We need the mount for a robot's tool-rotation drive, a gearhead and motor of 1.2 kg that stand on it with the shaft pointing down. With the gearhead's axis as datum, the gearhead has a 26 mm pilot 2 mm high and four M4 threads on a 34 mm circle at 45°; the mount rests on four hexagon posts, 12 mm across flats, with M4 threads at x ±35, y 12 and −22 mm. A belt below it pulls toward −x with up to 291 N, and the mount must shift 2 mm each way along x against that pull, in fine steps, and then hold. Yearly need: 800.

Everything here is a hole pattern plus one abutment, so it is one piece of 5 mm S235, laser cut, bent once and zinc plated. The plate is 90 × 54 mm. A 26.2 mm hole centres the gearhead, and four 4.5 mm holes take its screws from below.

Over the posts are slots 5 mm wide and 9 mm long, which give M4 screws the 2 mm of shift each way.

A tab 16 mm wide is bent down beyond the post at x 35, y −22. An M4 jack screw in it, 13 mm below the plate, pushes on that post and draws the plate away from the belt's pull. With 300 N on the screw the tab's root sees 300 × 15.5 / 67 mm³ = 70 MPa. The tab stands 15 mm from the post's flat, and 5 mm of sheet gives the M4 thread seven turns. The inner bend radius equals the sheet's thickness.

The model, in CadQuery:

```python
"""J4 motor plate."""

import cadquery as cq

CLEAR = {2: 2.4, 2.5: 2.9, 3: 3.4, 4: 4.5, 5: 5.5, 6: 6.6}
POSTS_X = 35
POSTS_Y = (12, -22)
HALF_PLATE = (-30, 24)
PLATE_T = 5
PLATE_PAST = 10
PLATE_SLIDE = 2
SLOT_W = 5
TAB_GAP = 21
TAB_DROP = 20
TAB_HALF = 8
JACK_DROP = 13
GEARHEAD_PILOT = 26
GEARHEAD_PCD = 34
CUT_PLAY = 0.2

pilot = GEARHEAD_PILOT + CUT_PLAY
pcd = GEARHEAD_PCD
bolt_hole = CLEAR[4]
post_points = [(side * POSTS_X, py) for side in (-1, 1) for py in POSTS_Y]

reach, tab, y = POSTS_X + PLATE_PAST, POSTS_X + TAB_GAP + PLATE_T / 2, POSTS_Y[1]
tab_in, tab_out = tab - PLATE_T / 2, tab + PLATE_T / 2
bend_x = tab_in - PLATE_T  # the bend's inner radius is PLATE_T

bent_tab = (
    cq.Workplane("XZ", origin=(0, y, 0))
    .moveTo(reach, 0)
    .lineTo(bend_x, 0)
    .tangentArcPoint((tab_in, -PLATE_T), relative=False)
    .lineTo(tab_in, -TAB_DROP)
    .lineTo(tab_out, -TAB_DROP)
    .lineTo(tab_out, -PLATE_T)
    .tangentArcPoint((bend_x, PLATE_T), relative=False)
    .lineTo(reach, PLATE_T)
    .close()
    .extrude(TAB_HALF, both=True)
)

jack_hole = (
    cq.Workplane("YZ", origin=(tab, y, -JACK_DROP))
    .circle(4 / 2)
    .extrude(PLATE_T / 2, both=True)
)

plate = (
    cq.Workplane("XY", origin=(-reach, HALF_PLATE[0], 0))
    .box(2 * reach, HALF_PLATE[1] - HALF_PLATE[0], PLATE_T, centered=False)
    .edges("|Z and <X")
    .fillet(PLATE_T)
    .union(bent_tab)
    .copyWorkplane(cq.Workplane("XY"))
    .circle(pilot / 2)
    .cutBlind(PLATE_T)
    .polarArray(pcd / 2, 45, 360, 4)
    .circle(bolt_hole / 2)
    .cutBlind(PLATE_T)
    .pushPoints(post_points)
    .slot2D(2 * PLATE_SLIDE + SLOT_W, SLOT_W)
    .cutBlind(PLATE_T)
    .cut(jack_hole)
)

result = plate
```
